- The soft face of a robot's vacuum gripper: it seals on cartons and divides the suction into cells.
- Bonded under an aluminium plate 232 × 430 mm, whose centre is the datum.
- The plate has 45 small suction holes, five across at 38 mm and nine along at 40 mm. Each must feed a cell of its own.
- Suction: 0.3 bar below atmosphere. With every cell covered, the hold must be at least 1,030 N.
- Cartons are uneven, with tape, flaps and dents of a few millimetres. Some cells will find no box.
- Dusty indoor air, 5 to 40 °C. It wears and gets replaced.
- 300 a year, plus spares.

Holding force needs open area, while sealing needs foam between the cells. Cells of 30 by 32 mm on the given pitch leave walls of 8 mm both ways. With rounded corners each cell has 929 mm², so 45 of them hold 45 × 929 × 0.03 = 1,250 N.

Round holes of 30 mm would give only 45 × 707 × 0.03 = 950 N, which is too little.

The pad is one sheet of foam, 20 mm thick, so that it can follow dents and flaps. Under full suction the walls and rim bear about 1,250 N / 50,900 mm² = 0.025 MPa. How far the foam sinks at that pressure is still to be tested.

The outline is 232 by 400 mm, with a rim about 25 mm wide round the outer cells, where a carton's edge is most likely to leak. A laser cuts all 45 cells without a die, and a change of pattern costs nothing.

CAD program (CadQuery, mm):

```python
"""Foam pad. The origin is the centre of its lower face, which meets the cartons, straight below the plate's centre; the face at z = 20 is bonded to the plate."""

import cadquery as cq

PAD, PAD_T = (232, 400), 20
SUCTION_HOLES = [(38 * i, 40 * j) for i in range(-2, 3) for j in range(-4, 5)]
PAD_CELL = (30, 32)  # 45 of them hold 1,250 N at 0.3 bar, three times the heaviest box

cells = (
    cq.Workplane("XY")
    .pushPoints(SUCTION_HOLES)
    .rect(*PAD_CELL)
    .extrude(PAD_T)
    .edges("|Z")
    .fillet(6)
)

result = (
    cq.Workplane("XY")
    .rect(*PAD)
    .extrude(PAD_T)
    .edges("|Z")
    .fillet(8)
    .cut(cells)
)
```
